A small rope hoist hangs under the box tube of a lifting arm, between two upright side plates. Each plate is screwed to one of these parts, which is welded to the tube's underside (5 mm wall).

- Side plate: 10 mm thick, with two M10 x 25 countersunk screws, 110 mm apart and 21 mm below the tube.
- The plate's seat must stand parallel to the tube's length.
- Load on one: up to 1.0 kN of rope pull along the tube, and about half of a 15 kg hoist.
- Room: the rope on the drum passes 32 mm below the tube, partly under this part. A tie bar between the plates crosses under both parts; under one of them it is 16 mm thick, its top 31 mm below the tube.
- The holes' places matter more than the outline, because they line up the hoist.
- Quantity: 300 a year.

This is a strip with two threads, so I saw it from flat bar, 30 x 15 mm and 150 mm long, in weldable S235. The 30 mm height ends just above the rope, and 1 mm above the tie bar.

The 15 mm thickness is what a 25 mm screw reaches behind the 10 mm plate, one and a half diameters of M10 thread. Where a 2 mm shim lies between, 13 mm remain. The holes sit 6 mm below the bar's middle. That leaves 16 mm of metal between thread and tube, and 4 mm below the thread. The thin edge is acceptable: the rope pulls along the bar with about 500 N a screw, and the clamped faces carry the weight.

Welding would pull finished threads out of place, so they are drilled and tapped afterwards. The bar is painted with the tube.

CAD program (FreeCAD, mm):

```python
"""Hoist rail, about its own middle: x runs along the tube, and the tube's underside lies at z = 15."""

import FreeCAD as App
import Part
from FreeCAD import Vector

OUTER_H = 100
OUTER_Z = 1895
OUTER_BOTTOM = OUTER_Z - OUTER_H / 2
DRUM_Z = 1760
RAIL_SIZE, RAIL_X, RAIL_SCREWS = (150, 15, 30), -20, [(-75, 64), (35, 64)]

RAIL_HOLES = [(x - RAIL_X, DRUM_Z + z - OUTER_BOTTOM + RAIL_SIZE[2] / 2) for x, z in RAIL_SCREWS]

rail = Part.makeBox(*RAIL_SIZE, Vector(*RAIL_SIZE) * -0.5)
for x, z in RAIL_HOLES:
    rail = rail.cut(Part.makeCylinder(10 / 2, RAIL_SIZE[1], Vector(x, -RAIL_SIZE[1] / 2, z), Vector(0, 1, 0)))

result = rail
Part.show(result)
```
